- Keeps the inner rings of two angular contact bearings apart on a hollow shaft in a robot's wrist. The bearings are matched for light preload and stand back to back.
- Shaft: 17.01 mm.
- Bearings: 17 × 35 × 10 mm. Their facing sides stand at 0 and 56 mm along the shaft.
- Round it, a steel sleeve with a 30 mm bore keeps the outer rings apart by the same length. It does not turn.
- A locknut clamps the inner rings through this piece with about 5 kN.
- Speed about 170 rpm; in grease; warms by up to 30 K.
- The preload ground into the bearings must not change.
- Yearly need: 300.

The preload is right only if both spacers have the same length, cold and warm. So this one is steel like its partner. In aluminium it would grow about 56 × 11.5 × 10⁻⁶ × 30 = 0.02 mm more, which would upset a light preload.

I turn it from C45 bar, 56 mm long. Its faces are ground on one table together with the outer sleeve's, and the two stay a pair. Their exact length then matters less than the fact that it is the same.

The bore is 17.2 mm. It slides over the shaft with about 0.1 mm all round, so the bearings alone do the locating. The outside is 22 mm, which bears on the inner rings and leaves 4 mm to the fixed sleeve.

Chamfers of 0.3 mm leave 111 mm² on each face. Under 5 kN that gives 45 MPa, well within plain C45, so no hardening is needed.

The model, in CadQuery:

```python
"""Inner spacer. The shaft's axis is z; the brief's 0 and 56 mm stand at z = -131.5 and z = -75.5."""

import cadquery as cq

FOREARM = 1248.5

BAY_END = 1061.5
CASE_LONG = 46

CASE_BACK = BAY_END - FOREARM
CASE_FRONT = CASE_BACK + CASE_LONG
SHAFT_BEARING = (17, 35, 10)
SPACER_LONG = 56
RETAINER_GAP = 0.5
SPACER_BACK = CASE_FRONT - RETAINER_GAP + SHAFT_BEARING[2]


def tube(bore, outside, z0, z1, edge):
    return (
        cq.Workplane("XY", origin=(0, 0, z0))
        .circle(outside / 2)
        .circle(bore / 2)
        .extrude(z1 - z0)
        .edges("%CIRCLE")
        .chamfer(edge)
    )


result = tube(17.2, 22, SPACER_BACK, SPACER_BACK + SPACER_LONG, 0.3)
```
